A rigid plastic cover holds a small motor down on a steel deck in a toy car. The motor's height varies, so something between cover and motor has to take up the difference.

- Datum: the deck. The motor's upper flat is at 15.1 mm as a rule and 15.4 mm at most; it is 13.7 mm wide.
- The cover has two recesses for these pieces, each 10.4 × 5.4 mm with its ceiling at 15.8 mm.
- The two together should press with 5 to 10 N on a usual motor, and must still fit over the tallest.
- The piece must stay in the upturned recess while the cover is put on.
- Dry indoor use, with some warmth and vibration from the motor.
- 100,000 a year.

The gap is 0.7 mm on a usual motor and 0.4 mm on the tallest. A hard shim would be loose on one and bend the cover on the other, so the piece is polyethylene foam, 1 mm thick. It is squeezed by 0.3 mm as a rule and by 0.6 mm at worst.

Each pad is 10 × 5 mm. Two give 100 mm², and a foam that needs about 0.08 MPa at 30 % squeeze presses with 8 N. The outline leaves 0.2 mm all round in the recess, and its corners are rounded to 0.5 mm.

Self-adhesive sheet cut with a steel-rule die suits a flat shape like this, and the adhesive holds the pad in the upturned cover.

The part in CadQuery (millimetres):

```python
"""Motor pad. As cut; the motor squeezes it.

Origin in the middle of the underside, which is 14.8 mm above the deck before the squeeze; the upper face sticks to the recess.
"""

import cadquery as cq

PAD_L, PAD_W, PAD_T, PAD_CORNER_R = 10, 5, 1, 0.5  # two foam pads under the roof press the motor onto the deck with about 8 N

pad = (
    cq.Workplane("XY")
    .rect(PAD_W, PAD_L)
    .extrude(PAD_T)
    .edges("|Z")
    .fillet(PAD_CORNER_R)
)

result = pad
```
